- Holds a small 24 V interface board off the metal column that it is mounted on.
- Board: 60 × 80 mm, 1.6 mm thick, with soldered joints on its back. It has two 4.3 mm holes, at (-15, 34) and (15, -34) from its middle.
- Column: anodised aluminium, 60 mm wide, with two upright T-slots 15 mm to each side of its middle. Their openings are 8.2 mm wide.
- Solder joints and wire ends stand up to 3 mm out of the board and must not touch the column.
- Learners push leads into the terminals along the board's edges, with about 20 N.
- Dry room. 25 a year.

It has to insulate, keep a distance and back up the board's edges. I cut it from 6 mm acetal sheet. That leaves 3 mm behind the longest solder joint, and the plastic can't short anything.

The outline follows the board, 60 × 80 mm. A window of 52 × 56 mm clears the soldered area. What remains is a 4 mm strip along each side, which supports the terminals when a lead is pushed in, and a 12 mm strip at top and bottom.

The two 4.5 mm holes lie in the middle of the wide strips, with 3.75 mm of material above and below. They line up with the board's holes and with the column's slots, so one M4 screw at each place clamps board and frame together.

All features go straight through, so the laser makes the piece in one step. At 25 a year a mould would not pay.

The model, in FreeCAD:

```python
"""Board frame."""

import FreeCAD as App
import Part
from FreeCAD import Vector

CLEAR = {3: 3.4, 4: 4.5, 5: 5.5, 6: 6.6, 8: 8.4}
BOARD_W = 60
BOARD_H = 80
BOARD_RISE = 6
BOARD_FIX = [(-15, 34), (15, -34)]


def block(xs, ys, zs, round_by):
    height = zs[1] - zs[0]
    box = Part.makeBox(xs[1] - xs[0], ys[1] - ys[0], height, Vector(xs[0], ys[0], zs[0]))
    uprights = [e for e in box.Edges if e.BoundBox.ZLength > height / 2]
    return box.makeFillet(round_by, uprights)


def holes(d, spots, depth):
    return [Part.makeCylinder(d / 2, depth, Vector(x, y, 0)) for x, y in spots]


def span(size):
    return -size / 2, size / 2


part = block(span(BOARD_W), span(BOARD_H), (0, BOARD_RISE), 1)
part = part.cut(block(span(BOARD_W - 8), span(BOARD_H - 24), (0, BOARD_RISE), 2))
for hole in holes(CLEAR[4], BOARD_FIX, BOARD_RISE):
    part = part.cut(hole)

result = part
Part.show(result)
```
